A robot's motor leads end in a snap-in power socket, and this part holds it inside the frame, facing forward.

It hangs under a 2 mm flange, clamped by two M4 frame screws that are there already, 16 mm apart front to rear. Datum: midway between them, on the flange's underside. The screws leave room for about 1.5 mm of extra thickness. An upright wall stands 7 mm to one side of the screw line.

A gearbox lies below, a cylinder of 18.5 mm radius across the robot, its axis 6 mm forward and 25 mm down. The socket's body is 7.4 mm wide and 4.6 mm high, with a collar 1 mm larger all round. It reaches 9 mm behind the panel's front and suits a 1.2 mm panel. Its leads need about 10 mm behind it, clear of the nuts.

Plugging in by hand puts 30 N on the socket. 2,000 a year.

One bent strip does the job: a foot clamped by the two nuts and a panel turned down in front. I use 1.2 mm stainless 304, laser-cut, bent once and tumbled. That suits the socket's snap and fits within the spare screw length.

The panel's front stands 34 mm forward. The socket's tail then ends at 25 mm, and the front nut at about 12 mm, which leaves 13 mm for the leads. The panel also stays ahead of the gearbox, which reaches 24.5 mm.

The strip is 13 mm wide, so it clears the upright wall by 0.5 mm. The cut-out is 7.6 × 4.8 mm, 0.1 mm larger than the socket all round, and centred 7.2 mm down. Its upper edge lies 2.4 mm below the end of the bend, so bending doesn't distort it.

A 30 N push bends the strip to about 63 MPa, well within what 304 bears.

The model, in OpenSCAD:

```openscad
// Socket bracket. A bent strip: x runs forward, z down from the beam's flange.

$fn = 96;
eps = 0.01;

CLEAR_M4 = 4.5;
BOLT_SQUARE = 16;
SOCKET_W = 7.4;
SOCKET_H = 4.6;
SOCKET_PLAY = 0.1;
BRACKET_T = 1.2;
BRACKET_W = 13;
BRACKET_H = 12;
BRACKET_CORNER = 1.5;
BRACKET_BACK = 14;    // from midway between the two screws
BRACKET_REACH = 34;
SOCKET_DROP = 7.2;    // from the flange's underside

inside = BRACKET_REACH - BRACKET_T;

function arc(c, r, from, to, n = 24) =
    [for (i = [0:n]) let (a = from + (to - from) * i / n) c + r * [cos(a), sin(a)]];

// The bent strip from the side, with both radii of the bend about one centre
module side() {
    bend = [BRACKET_REACH - 2 * BRACKET_T, 2 * BRACKET_T];
    polygon(concat(
        [[-BRACKET_BACK, 0]],
        arc(bend, 2 * BRACKET_T, -90, 0),
        [[BRACKET_REACH, BRACKET_H], [inside, BRACKET_H]],
        arc(bend, BRACKET_T, 0, -90),
        [[-BRACKET_BACK, BRACKET_T]]
    ));
}

// What rounding takes off a corner at the origin, with the part towards +x and +y
module corner_waste(r) {
    difference() {
        translate([-eps, -eps]) square(r + eps);
        translate([r, r]) circle(r);
    }
}

module bracket() {
    difference() {
        rotate([90, 0, 0])
            linear_extrude(BRACKET_W, center = true) side();

        // rounded corners at the back end and at the upright's free end
        for (m = [0, 1]) mirror([0, m, 0]) {
            translate([-BRACKET_BACK, -BRACKET_W / 2, -eps])
                linear_extrude(BRACKET_T + 2 * eps) corner_waste(BRACKET_CORNER);
            translate([inside - eps, -BRACKET_W / 2, BRACKET_H])
                rotate([90, 0, 90])
                    linear_extrude(BRACKET_T + 2 * eps)
                        mirror([0, 1]) corner_waste(BRACKET_CORNER);
        }

        for (x = [-1, 1] * BOLT_SQUARE / 2)
            translate([x, 0, -eps])
                cylinder(d = CLEAR_M4, h = BRACKET_T + 2 * eps);

        // the socket's panel cut-out
        translate([inside + BRACKET_T / 2, 0, SOCKET_DROP])
            cube([BRACKET_T + 2 * eps, SOCKET_W + 2 * SOCKET_PLAY, SOCKET_H + 2 * SOCKET_PLAY], center = true);
    }
}

bracket();
```
